Please design the upright tube for the straight runs of a welding cell's fence. Heights are from the floor. The tube stands on a 10 mm foot plate, 116 mm square, which is anchored to the floor. A plastic cap with a 3 mm top closes it, and the finished post is 2,000 mm high.

A fence panel meets it on two opposite sides. Each panel's edge lies 30 mm from the post's centre line. It is held by M6 screws through a 3 mm flange, on the middle of the face, at 278 and 1,850 mm. The screws are driven from outside the tube, and panels must come off for service.

Someone may fall against the fence: take 500 N at 1.2 m on one post. Indoors, with weld spatter and dust. We need 48 a year.

The panel edges fix the width at 60 mm, and foot and cap leave 1,987 mm of length. That is stock square tube in S235, sawn to length and powder coated after the foot is welded on.

The push gives 500 × 1.2 = 600 N·m at the foot. A 3 mm wall has a section modulus of about 11,700 mm³, so the stress is 51 MPa. The tube gives about 4 mm at the height of the push.

Three millimetres hold only three turns of an M6 thread, too few for screws that come out again. Each place therefore gets a 9 mm hole for a rivet nut. The holes lie 268 and 1,840 mm from the sawn foot end. Those on the two faces are in line, so one jig serves both.

CAD program (build123d, mm):

```python
"""Line post. z = 0 is the tube's sawn foot end, 10 mm above the floor."""

from collections import namedtuple
from build123d import *

FENCE_H = 2000
FENCE_GAP = 128
POST = 60
POST_WALL = 3
POST_FOOT_T = 10
POST_CAP_T = 3
RIB_PITCH = 78
SLAT_RIBS = 12
SLATS = 2
SLAT_H = SLAT_RIBS * RIB_PITCH
PANEL_H = SLATS * SLAT_H
STILE_SCREWS = (150, PANEL_H - 150)
STATION = (160, 48, 46)
STATION_Z = 1100
X, Y, Z = Vector(1, 0, 0), Vector(0, 1, 0), Vector(0, 0, 1)
PITCH = {3: 0.5, 4: 0.7, 5: 0.8, 6: 1, 8: 1.25, 10: 1.5, 12: 1.75, 16: 2, 20: 2.5}
RIVET_NUTS = {3: (5, 9), 4: (6, 10), 5: (7, 12), 6: (9, 14)}  # hole, length
Facing = namedtuple("Facing", "at w h rise core boss", defaults=(None, 8, 0, 0))  # an open face, round if h is None; it may keep a boss
Pocket = namedtuple("Pocket", "at w h r rise")  # its floor lies at the place
Bore = namedtuple("Bore", "at d depth core lead ground", defaults=(0, 0, False))  # core: the hole that is there already; lead: chamfer of a fit
Holes = namedtuple("Holes", "at spots d depth kind through", defaults=("drill", True))  # drill, blind, tap, ream, flat or rivet


def facing(origin, out, x=None):
    return Plane(origin, x_dir=x or (X if abs(Vector(out).X) < 0.9 else Y), z_dir=out).location


def riveted(at, spots, m, t):
    """Holes for rivet nuts, in a wall too thin to tap."""
    return Holes(at, spots, RIVET_NUTS[m][0], t, "rivet")


def machine(cuts):
    """Cuts faces, pockets, bores and holes into the part that is being built."""
    for cut in cuts:
        if isinstance(cut, (Facing, Pocket)):
            with BuildSketch(Plane(cut.at)) as outline:
                if isinstance(cut, Pocket):
                    RectangleRounded(cut.w, cut.h, cut.r)
                elif cut.h:
                    Rectangle(cut.w, cut.h)
                else:
                    Circle(cut.w / 2)
                    if cut.boss:
                        Circle(cut.boss / 2, mode=Mode.SUBTRACT)
            extrude(outline.sketch, cut.rise, dir=Plane(cut.at).z_dir, mode=Mode.SUBTRACT)
        elif isinstance(cut, Bore):
            r = cut.d / 2
            mouth = [(r, -cut.lead), (r + cut.lead, 0)] if cut.lead else [(r, 0)]
            add(cut.at * revolved([(0, 0), (0, -cut.depth), (r, -cut.depth), *mouth]), mode=Mode.SUBTRACT)
        else:
            r, deep = cut.d / 2, cut.depth + cut.through
            hole = [(0, 0), (r, 0), (r, -deep), (0, -deep)]
            if cut.kind == "tap" and not cut.through:
                core, end = r - PITCH[cut.d] / 2, deep + 2.5 * PITCH[cut.d]
                hole[3:] = [(core, -deep), (core, -end), (0, -end)]
            elif cut.kind == "blind":
                hole[3] = (0, -deep - 0.3 * cut.d)  # the drill's point
            tool = revolved(hole)
            add([cut.at * Pos(*p, 0) * tool for p in cut.spots], mode=Mode.SUBTRACT)


def revolved(profile, rounds=()):
    """A solid about z from (radius, z) points; rounds: (index of a point, fillet radius)."""
    with BuildPart() as part:
        with BuildSketch(Plane.XZ) as outline:
            Polygon(*profile, align=None)
            for k, radius in rounds:
                fillet(outline.vertices().sort_by_distance((*profile[k], 0))[0], radius)
        revolve(axis=Axis.Z)
    return part.part


def box_tube(w, h, wall):
    with BuildSketch() as outline:
        RectangleRounded(w, h, 2 * wall)
        RectangleRounded(w - 2 * wall, h - 2 * wall, wall, mode=Mode.SUBTRACT)
    return outline.sketch


def ears(size):
    return [(-size[0] / 2 - 8, 0), (size[0] / 2 + 8, 0)]


POST_L = FENCE_H - POST_FOOT_T - POST_CAP_T
POST_FACES = {"End post": (0,), "Line post": (0, 180), "Corner post": (0, 90)}
POST_STATION = riveted(facing((-POST / 2, 0, STATION_Z - POST_FOOT_T), -X, -Z), ears(STATION), 5, POST_WALL)


def post_cuts(name):
    stiles = [riveted(Rot(0, 0, a) * facing((POST / 2, 0, FENCE_GAP - POST_FOOT_T), X), [(0, z) for z in STILE_SCREWS], 6, POST_WALL) for a in POST_FACES[name]]
    return stiles + [POST_STATION] * (name == "End post")


name = "Line post"

with BuildPart() as part:
    extrude(box_tube(POST, POST, POST_WALL), POST_L)
    machine(post_cuts(name))

result = part.part
```
